In each of a wafer pod's four purge cartridges, a rubber umbrella valve lets gas through one way only. This part holds the valve. Two cartridges let gas in and two let it out, and one part should serve both. Yearly need: 120,000.

Heights in mm from the part's middle:
- Housing: polycarbonate, bore 17.6 below the middle and 17.0 above, narrowing to 16.7. The joint must be gastight and permanent, without glue.
- Above: it pinches the rim of a filter, 16.5 x 0.5, whose underside is free at 9.2. Leave the filter's middle open.
- Below: a rubber plug, 14.4 across, must seal in the lower end.
- Valve: stem neck 3.0 across and 2 long; skirt 12.2 across, lying on a flat.
- Flow: 8.8 l/min of nitrogen, with little loss.
- Washing at 60 °C.

Making the part the same both ways up answers the two flow directions: only the valve's side changes, and one mould does all.

It is a spool 18.55 mm tall with a web 2 mm thick across its middle. The web has a 3 mm hole for the stem and six holes of 2.6 mm on a radius of 3.9 mm. They end at radius 5.2, so the skirt keeps a sealing land 0.9 mm wide. Together they open 32 mm², and 8.8 l/min passes at under 5 m/s.

PC matches the housing for an ultrasonic weld. The middle band is 17.5 mm across: 0.25 mm a side too large for the upper bore, and that excess melts into the joint. The ends are rings 1.5 mm thick. The upper one pinches the filter by 0.05 mm, and the lower one squeezes the plug by 0.4 mm a side. Each ring has a small flat, and a tunnel gate enters one of them there, so that its mark stays off the bore. The flats stop at the band's edges, 1 mm from the middle, and leave the band whole all round. A flat over the spool's full height would cut through the band and leave it 0.25 mm short of the upper bore over a width of 4.1 mm: the weld would be broken and the joint not gastight.

CAD program (build123d, mm):

```python
"""Valve seat."""

from functools import cache
from build123d import *

CUT = Mode.SUBTRACT
DRAFT = 1
PORT_FOOT, GRILLE_Z, PORT_BORE, FILTER_T = 7, 26, 8.5, 0.5
SEAT_TOP = GRILLE_Z - 0.9 * FILTER_T  # the seat pinches the filter's rim
SEAT_Z = (PORT_FOOT + SEAT_TOP) / 2
WELD_BAND = 0.25  # the shear joint's interference a side, which melts as the seat is driven home


def outline(points, plane=Plane.XY):
    """A sketch through the points; a third number rounds that corner."""
    clockwise = sum(a[0] * b[1] - a[1] * b[0] for a, b in zip(points, points[1:] + points[:1])) < 0
    with BuildSketch(plane) as sketch:
        Polygon(*[p[:2] for p in (points[::-1] if clockwise else points)], align=None)
        for p in points:
            if len(p) == 3:
                fillet(sketch.vertices().sort_by_distance((*p[:2], 0))[0], p[2])
    return sketch.sketch


def both_sides(half):
    """Closes the +X half of an outline by its mirror image."""
    return half + [(-p[0], *p[1:]) for p in reversed(half)]


def turned(profile):
    """A solid of revolution about Z from (radius, z) points."""
    with BuildPart() as part:
        revolve(outline(profile, Plane.XZ), Axis.Z)
    return part.part


def drafted(plan, root, end, draft=DRAFT, blend=0):
    """A sketch drawn up or down from z = root, narrowing toward z = end, where blend rounds its edge."""
    with BuildPart() as part:
        extrude(plan, abs(end - root), taper=draft)
        if blend:
            fillet(part.edges().group_by(Axis.Z)[-1], blend)
    return Pos(Z=root) * (part.part if end > root else part.part.mirror(Plane.XY))


def pad(x, y, w, h, root, end, draft=DRAFT):
    """A drafted block or pocket about (x, y), w by h at its root."""
    return Pos(x, y) * drafted(outline(both_sides([(w / 2, -h / 2), (w / 2, h / 2)])), root, end, draft)


@cache
def make_valve_seat():
    """A spool that is the same both ways up: the umbrella's side sets the way of the flow."""
    r, h = PORT_BORE, SEAT_TOP - SEAT_Z  # its middle band, drawn as moulded, makes a shear joint past the step in the port body's bore
    with BuildPart() as part:
        add(turned([(1.5, 0), (r + WELD_BAND, 0), (r + WELD_BAND, 1), (r, 1), (r - 0.2, h), (6.8, h), (6.7, 1), (1.5, 1)]))
        add(pad(r + WELD_BAND, 0, 0.7 + 2 * WELD_BAND, 10, h, 1, 0.6), mode=CUT)  # a flat keeps the tunnel gate's mark off the bore, and stops at the band
        mirror(about=Plane.XY)
        with PolarLocations(3.9, 6):
            Hole(1.3)
    return part.part


result = make_valve_seat()
```
